An electromagnet shakes a tray by pulling an armature. This part ties the armature to the aluminium bridge that carries the tray, and lets the air gap be set.

Datum: the middle of the armature's back. "Up" is along its length, "forward" away from the magnet.

- The armature is a stack of steel laminations, 42 wide across the stack and 72 long. It can't be drilled, and every lamination must be held.
- The bridge is 60.6 wide. Its rear face lies 8.4 forward.
- Both sides of the bridge have M5 threads at 14.5 forward, 11 up, and at 31 forward, 24 up. Screws can be reached only from the sides.
- The gap must be adjustable by 1 mm each way in the finished machine, with the armature lying flat on all poles.
- Pull: 195 N peak, 50 times a second.
- Dry, indoors; 60 a year.

Screws from both sides and a face to weld to make this a U that straddles the bridge. I fold it from S235 of 3.42 mm, which welds well to the laminations, and blacken it against rust.

The web is 32 wide and crosses the whole stack. Welds along both its edges catch every lamination, so no hole is needed. If the armature added no stiffness, 195 N over 60.7 would bend the web at 2,960 / (32 × 3.42² / 6) = 47 MPa.

Holes of 7.5 round the M5 screws allow 1.25 in every direction. That far off centre, a screw head of 9.5 no longer covers its hole, so each gets a heavy washer, 15 across and 2 thick. The armature can so be laid on a feeler gauge and clamped as it lies. Behind the bridge 5 mm stay free for this.

Folding and welding would leave the cheeks uneven, and the screws would then twist the armature. So the U is bent 1.6 narrow and milled inside to 60.7 after welding, which leaves cheeks of 2.6. The holes lie near the bends and are drilled after folding.

The part in build123d (millimetres):

```python
"""Armature bracket. Both edges of its web are welded across all laminations of the armature.

The origin is the middle of the armature's back; y points up along the armature, and z forward.
"""

from math import cos, radians
from build123d import *

THICK = 3.04
HEAVY = 3.42
LEAN = 20
SPRING_PITCH = 73
REAR_U = -SPRING_PITCH * cos(radians(LEAN))
BRIDGE_W = 60.6
LUG = 12
CORE_V = 92
CORE_H = 72
CORE_D = 50
SADDLE_V, SADDLE_OFF, SADDLE_PLAY, SADDLE_KNEE, SADDLE_EYE = (88, 120), 5, 0.05, 18, 7.5  # the armature's bracket straddles the bridge
SADDLE_STOCK = 0.8  # the bracket is bent narrow by this on each cheek, and milled to the bridge's width after welding
ARMATURE_SCREWS = [(-74.5, 103), (-58, 116)]
ARMATURE_HOLE = 7.5  # lets the armature be laid on a feeler gauge in the finished drive
SADDLE_U, SADDLE_INSIDE = REAR_U - LUG - SADDLE_OFF - HEAVY, BRIDGE_W + 2 * SADDLE_PLAY
SADDLE_HALF = SADDLE_INSIDE / 2 - SADDLE_STOCK + HEAVY
ON = (Align.CENTER, Align.CENTER, Align.MIN)
CUT = Mode.SUBTRACT
FORWARD = Rot(0, 90, 0)


def channel(width, depth, t):
    """Section of a folded channel: its back on y = 0, open toward +y."""
    with BuildSketch() as section:
        RectangleRounded(width, 2 * depth, 2 * t, align=ON[1:])
        with Locations((0, t)):
            RectangleRounded(width - 2 * t, 2 * depth, t, align=ON[1:], mode=CUT)
        Rectangle(width, depth, align=ON[1:], mode=Mode.INTERSECT)
    return section.sketch


def outline(*points):
    """A polygon; a third number rounds that corner."""
    flat = [p[:2] for p in points]
    if sum(a[0] * b[1] - b[0] * a[1] for a, b in zip(flat, flat[1:] + flat[:1])) < 0:
        flat.reverse()
    with BuildSketch() as section:
        Polygon(*flat, align=None)
        for x, y, radius in (p for p in points if len(p) == 3):
            fillet(section.vertices().sort_by_distance((x, y, 0))[0], radius)
    return section.sketch


SADDLE_HOLES = [(v - CORE_V, u - SADDLE_U) for u, v in ARMATURE_SCREWS]


def saddle_cheek():
    """A cheek of the armature's bracket: in its sketch, x runs up along the armature, and y forward from it."""
    low, high = (v - CORE_V for v in SADDLE_V)
    (x, y), eye = SADDLE_HOLES[1], SADDLE_EYE
    return outline((low, 0), (high, 0), (high, SADDLE_KNEE, THICK), (x + eye, y - eye / 2, eye), (x + eye, y + eye, eye), (x - eye / 2, y + eye, eye), (low, SADDLE_KNEE, THICK))


with BuildPart() as part:
    with BuildSketch(Plane.XZ):
        add(channel(2 * SADDLE_HALF, CORE_D, HEAVY))
    extrude(amount=CORE_H, both=True)
    extrude(Plane.YZ * saddle_cheek(), SADDLE_HALF + HEAVY, both=True, mode=Mode.INTERSECT)
    with Locations((0, 0, 2 * HEAVY)):  # the cheeks are milled down to the bends
        Box(SADDLE_INSIDE, 2 * CORE_H, CORE_D, align=ON, mode=CUT)
    with Locations(*[Pos(0, *at) * FORWARD for at in SADDLE_HOLES]):
        Hole(ARMATURE_HOLE / 2)

result = part.part
```
